This gear carries motion across a robot's wrist, from a pinion of 20 teeth to a wheel of 68, both module 2.5 and 20°. Its own axis lies between theirs on one line, 87.5 mm from the pinion and 147.5 mm from the wheel. It turns on a double-row ball bearing, 20 × 47 × 20.6, whose inner end is the datum; both neighbours' teeth run from 5 to 17 mm. The pin's seat lies 1 mm below the datum, and a cover's roof 26 mm above it. At peak, each mesh pushes with 0.94 kN in the same direction. Speed reaches 1,100 rpm, with many reversals, in oil. Output: 1,000 a year.

Both centre distances agree on 50 teeth: 2 × 87.5 / 2.5 − 20, and 2 × 147.5 / 2.5 − 68. The teeth are 12 wide, level with both neighbours.

The two pushes add up to 1.9 kN on the bearing. A 12 mm rim would hold little more than half of its outer ring. So a 62 mm hub runs on to both sides, and the piece is 19.6 long in all. It starts 1 mm above the datum, which keeps it 2 mm off the fixed seat. The hub leaves 7.5 mm of steel round the bearing.

The outer ring is pressed in 0.02 tight and turns with the gear. The double-row bearing steadies it, so one is enough. 16MnCr5 is turned, hobbed and case-hardened, and the bore is ground.

The model, in CadQuery:

```python
"""Tilt idler. The datum, the bearing's inner end, lies at z = 135; the cover is toward +z."""

import math
import cadquery as cq

PRESS = 0.04


def polar(radius, angle):
    return radius * math.cos(math.radians(angle)), radius * math.sin(math.radians(angle))


BEARING_OUTSIDE, BEARING_WIDTH = 47, 20.6  # double-row ball bearing 3204
MODULE, TEETH, START, END = 2.5, 50, 140, 152
THIN, PRESSURE = 0.04, 20  # thin: what a tooth lacks for backlash, in modules
IDLER_5_SEAT = 134
IDLER_SHIM = (28, 20.1, 1)
HUB = 62
EDGE = 0.5


def toothed_rim(inside):
    """A ring with involute teeth; the first tooth stands on +x."""
    radius = MODULE * TEETH / 2
    base, root, tip = radius * math.cos(math.radians(PRESSURE)), radius - 1.25 * MODULE, radius + MODULE
    middle, step = (root + tip) / 2, 360 / TEETH
    backlash = round(THIN * MODULE, 3)

    def roll(r):
        return math.tan(math.acos(base / r)) - math.acos(base / r)

    def half(r):
        return math.degrees((math.pi * MODULE / 2 - backlash) / (2 * radius) + roll(radius) - roll(r))

    rim = cq.Workplane("XY", origin=(0, 0, START)).moveTo(*polar(root, -half(root)))
    for turn in (k * step for k in range(TEETH)):
        rim = (
            rim.threePointArc(polar(middle, turn - half(middle)), polar(tip, turn - half(tip)))
            .threePointArc(polar(tip, turn), polar(tip, turn + half(tip)))
            .threePointArc(polar(middle, turn + half(middle)), polar(root, turn + half(root)))
            .threePointArc(polar(root, turn + step / 2), polar(root, turn + step - half(root)))
        )
    return rim.close().moveTo(0, 0).circle(inside / 2).extrude(END - START)


IDLER_5_FROM = IDLER_5_SEAT + IDLER_SHIM[2]
IDLER_5_TO = IDLER_5_FROM + BEARING_WIDTH

hub = (
    cq.Workplane("XY", origin=(0, 0, IDLER_5_FROM + 1))
    .circle(HUB / 2)
    .circle((BEARING_OUTSIDE - PRESS / 2) / 2)
    .extrude(IDLER_5_TO - IDLER_5_FROM - 1)
    .edges("%CIRCLE")
    .chamfer(EDGE)
)

result = hub.union(toothed_rim(HUB - 4))
```
